Please design the body half of a butterfly valve. Two identical ones meet face to face, the second turned over about the stem axis; we need 400 a year.

The stem axis lies in the joint face, handle to the front; distances along it are from the pipe axis.

- Rubber seat: 64 mm across, floor 10 mm deep around a 47.5 mm passage. Its lip goes 2.3 mm deeper, at radii 28.2 to 31.8 mm.
- Stem bearings: 15.95 mm outside, from 32 to 45.5 mm in front and to 40.65 mm behind, where the stem ends at 41 mm. Collars 18 × 3.8 mm, centred at 38.75 mm.
- Tube: 50.8 × 1.65 mm, starting 28.5 mm from the joint.
- Handle: back at 46 mm. It needs a 4 mm stop, 13.5 mm from the joint, reaching 50 mm.

Loads: 3.2 kN parting the halves, 0.92 kN per bearing, 593 N on the stop. Water, 10 bar, 95 °C.

Hot water and a welded tube call for 304 stainless steel. The half is turned from bar on both sides, 101 mm across, then milled; a casting would need the same faces cut.

The pocket is 64 mm across and 10 mm deep, with a 0.8 mm lead-in for the rubber. A ring groove 3 mm deep leaves the lip 0.7 mm to bulge. The 3 mm stub has the tube's section for a butt weld and keeps that weld 18.5 mm from the sealing floor.

The 16 mm half-round groove is blind at the back, so it needs no plug. Notches 4 mm wide trap the collars.

Four 9 mm holes on an 85 mm circle take M8 bolts, each loaded with 0.8 kN by the pressure.

Dowel holes lie 41 mm either side of the axis, one tight and one slip, so two equal halves match when one is turned over. A flat 45 mm from the axis carries the stop pin's reamed hole.

The part in CadQuery (millimetres):

```python
"""Body half. Joint face at z = 0, looking up; the flat toward -y."""

import math

import cadquery as cq

EDGE = 0.3                                    # broken edges
TUBE_D, TUBE_WALL = 50.8, 1.65
BORE = TUBE_D - 2 * TUBE_WALL
BODY_D, HALF_T, FLAT_Y = 101, 25.5, 45
BOLT_CIRCLE, BOLT_HOLE, BOLTS, BOLT_START = 85, 9, 4, 45
STUB_L, STUB_R = 3, 1                         # butt-weld stub of the tube's section; its seam is polished flush
POCKET_D, POCKET_DEPTH, POCKET_LEAD = 64, 10, 0.8        # seat pocket with its lead-in
KEY_W, KEY_DEPTH = 4, 3                       # ring groove for the seat's lip
GROOVE_D, GROOVE_END = 16, 39                 # half-round groove for the sleeves, blind at the back
NOTCH_W, NOTCH_DEPTH = 4, 9.2                 # notches across the groove for the sleeves' collars
PIN_TIGHT, PIN_SLIP, PIN_HOLE_DEPTH = 3.98, 4.03, 9.5    # reamed holes
DOWEL_X = 41                                  # each half holds one dowel and takes the other's
STOP_R = 13.5                                 # stop pin, from the stem's axis: clear of the notch, under the hub
COLLAR_D = 18
LONG_SLEEVE_L = FLAT_Y + 0.5 - POCKET_D / 2   # it stands proud of the flat and keeps the lever off the paint
NOTCH_Y = (POCKET_D + LONG_SLEEVE_L) / 2
FLAT_X = math.sqrt((BODY_D / 2) ** 2 - FLAT_Y ** 2)      # half the flat's width

half = (
    cq.Workplane("XY")
    .moveTo(-FLAT_X, -FLAT_Y)
    .threePointArc((0, BODY_D / 2), (FLAT_X, -FLAT_Y))
    .close()
    .extrude(-HALF_T)
    .faces("|Z").edges().chamfer(EDGE)
)

stub = cq.Workplane("XY", origin=(0, 0, -HALF_T)).circle(TUBE_D / 2).extrude(-STUB_L)
half = (
    half.union(stub)
    .edges("%CIRCLE").edges(cq.selectors.RadiusNthSelector(0)).edges(">Z")
    .fillet(STUB_R)
)

half = (
    half.pushPoints([(0, 0)]).hole(BORE)
    .pushPoints([(0, 0)]).cskHole(POCKET_D, POCKET_D + 2 * POCKET_LEAD, 90, POCKET_DEPTH)
)

key = (
    cq.Workplane("XY", origin=(0, 0, -POCKET_DEPTH))
    .circle(POCKET_D / 2)
    .circle(POCKET_D / 2 - KEY_W)
    .extrude(-KEY_DEPTH)
)
groove = cq.Workplane("XZ", origin=(0, GROOVE_END, 0)).circle(GROOVE_D / 2).extrude(BODY_D)
groove_end = cq.Workplane("XZ", origin=(0, GROOVE_END, 0)).sphere(GROOVE_D / 2)
half = half.cut(key).cut(groove).cut(groove_end)

half = (
    half.pushPoints([(0, NOTCH_Y), (0, -NOTCH_Y)])
    .slot2D(COLLAR_D + NOTCH_W, NOTCH_W)
    .cutBlind(-NOTCH_DEPTH)
    .polarArray(BOLT_CIRCLE / 2, BOLT_START, 360, BOLTS).hole(BOLT_HOLE)
    .pushPoints([(DOWEL_X, 0)]).hole(PIN_TIGHT, PIN_HOLE_DEPTH)
    .pushPoints([(-DOWEL_X, 0)]).hole(PIN_SLIP, PIN_HOLE_DEPTH)
)

stop_hole = (
    cq.Workplane("XZ", origin=(0, -FLAT_Y, -STOP_R))
    .circle(PIN_TIGHT / 2)
    .extrude(-PIN_HOLE_DEPTH)
)

result = half.cut(stop_hole)
```
